- Snaps onto a sheet flange of a robot arm, keeps a flat lead against it where one passes, and offers a magnetic hold for light covers.
- The flange is 1.5 mm thick and 25 mm wide. Each edge has a notch 0.5 mm deep and 6.4 mm long, opposite the other.
- The lead lies on the flange's outer face: four cores side by side, each 1.4 mm thick.
- Two disc magnets, 4.76 mm across and 0.8 mm thick, sit 12.7 mm apart and level with the outside. They are glued.
- It goes on and comes off by hand, many times.
- 3,000 a year.

Three thousand small snap parts a year justify a mould, and ABS is springy enough for hooks that are used again and again.

The clip is a bar with a leg at each end. It is 6 mm wide, so it drops into the 6.4 mm notches and can't slide along the flange. Small ledges rest on the flange and hold the bar 1.7 mm off it, which leaves 0.3 mm over the lead.

Each leg is 1.4 mm thick and ends in a 0.5 mm barb under the flange, with 0.2 mm of play. A sloped nose spreads the legs as the clip is pushed on. The bar bends with them, since the legs alone are short and stiff; the snap force is to be proved on first mouldings.

The barb's upper face slopes at 45° from the leg down to the barb's tip, which takes 0.5 mm of the leg's length. A face square to the leg would lock under the flange, and a pull wouldn't bring the clip off by hand. With the slope, the clip lifts off one end at a time.

The bar is 2 mm thick. Magnet pockets 0.8 mm deep leave 1.2 mm beneath them, and their 4.96 mm diameter leaves room for glue.

CAD program (build123d, mm):

```python
"""Bracket clip."""

from build123d import *

INCH = 25.4
SHEET = 1.5  # the flange's thickness
BRACKET_W = 25
NOTCH_DEPTH = 0.5
CLIP_W, CLIP_GAP, CLIP_BAR, CLIP_LEG, CLIP_ROUND = 6, 1.7, 2, 1.4, 2.6
CLIP_LEDGE, CLIP_BARB, CLIP_NOSE, CLIP_PLAY = 0.8, 0.5, 1.2, 0.2
MAGNET_D, MAGNET_H, MAGNET_PITCH = 4.76, 0.8, INCH / 2
MAGNET_SEAT = CLIP_GAP + CLIP_BAR - MAGNET_H
SIDES = (-1, 1)
ON_FLOOR = (Align.CENTER, Align.CENTER, Align.MIN)


def clip_section(thick):
    """Across a flange, whose outer face is y = 0: a bar over the lead, and a hook round each edge."""
    edge, top = BRACKET_W / 2 - NOTCH_DEPTH, CLIP_GAP + CLIP_BAR
    under = -thick - CLIP_PLAY
    tip = under - CLIP_BARB  # the barb's upper face slopes at 45 degrees, so that a pull frees the clip
    with BuildSketch() as s:
        with BuildLine():
            Polyline((0, CLIP_GAP), (edge - CLIP_LEDGE, CLIP_GAP), (edge - CLIP_LEDGE, 0), (edge, 0), (edge, under), (edge - CLIP_BARB, tip), (edge - CLIP_BARB, tip - 0.2),
                     (edge + 0.2, tip - CLIP_NOSE), (edge + CLIP_LEG, tip - CLIP_NOSE), (edge + CLIP_LEG, top), (0, top), close=True)
        make_face()
        fillet(s.vertices().group_by(Axis.Y)[-1].sort_by(Axis.X)[-1], CLIP_ROUND)
        mirror(about=Plane.YZ)
    return s.sketch


thick = SHEET

with BuildPart() as p:
    with BuildSketch(Plane.XZ):
        add(clip_section(thick))
    extrude(amount=CLIP_W / 2, both=True)
    with Locations(*[(i * MAGNET_PITCH / 2, 0, MAGNET_SEAT) for i in SIDES]):
        Cylinder((MAGNET_D + CLIP_PLAY) / 2, MAGNET_H, align=ON_FLOOR, mode=Mode.SUBTRACT)

result = p.part
```
